For service, an empty vehicle of about 280 kg is hoisted by four eye bolts in its aluminium deck. Each bolt needs a lasting thread there.

- The deck is 12 mm thick, with a plain 16 mm hole right through.
- The eye bolts are DIN 580 M12. The collar must seat on the deck's top face, and the shank reaches 20.5 mm below that face.
- Each point carries 0.7 kN upward.
- The part stays in the deck for good and may not turn or drop out when a bolt is removed.
- Nothing may stand above the deck, and only 10 mm is free beneath it.

Quantity: 1,200 a year.

The pull is upward, so the part goes in from below and hangs on a flange. The load then presses on the deck instead of on the fit: 0.7 kN over the 28 mm flange is under 2 MPa.

It is turned from C45, because an M12 thread cut in the aluminium would wear as bolts come and go. The body is 16.04 mm in the 16 mm hole, a press fit that keeps it from turning or falling out. A 0.5 mm chamfer leads it in.

The body is 11 mm long in a 12 mm deck. It stops 1 mm below the top, so the bolt's collar always seats on the deck. With the 4 mm flange there are 15 mm of thread, and the shank passes through all of it. The flange leaves 6 mm free below.

CAD program (build123d, mm):

```python
"""Hoist nut. Knurled (the knurl is not drawn), and pressed into the deck from below; z = 0 is the deck's underside. An eye bolt's collar seats on the deck; its shank of 20.5 has 15 of steel thread and ends 8.5 under the deck, where 10 is free"""

from build123d import *

UP, DOWN = (Align.CENTER, Align.CENTER, Align.MIN), (Align.CENTER, Align.CENTER, Align.MAX)
EYE_HOLE_D = 16
EYE_THREAD = 12
EYE_NUT_L = 11
EYE_NUT_FLANGE = (28, 4)
LEAD_IN = 0.5
PRESS_FIT = 0.04


def mouths(part, z, *diameters):
    """The full circles of those diameters at that height."""
    return [e for e in part.edges().filter_by(GeomType.CIRCLE) if e.is_closed and abs(e.arc_center.Z - z) < 0.001 and any(abs(2 * e.radius - d) < 0.001 for d in diameters)]


with BuildPart() as part:
    Cylinder(EYE_NUT_FLANGE[0] / 2, EYE_NUT_FLANGE[1], align=DOWN)
    Cylinder((EYE_HOLE_D + PRESS_FIT) / 2, EYE_NUT_L, align=UP)
    chamfer(mouths(part.part, EYE_NUT_L, EYE_HOLE_D + PRESS_FIT), LEAD_IN)
    Hole(EYE_THREAD / 2)

result = part.part
```
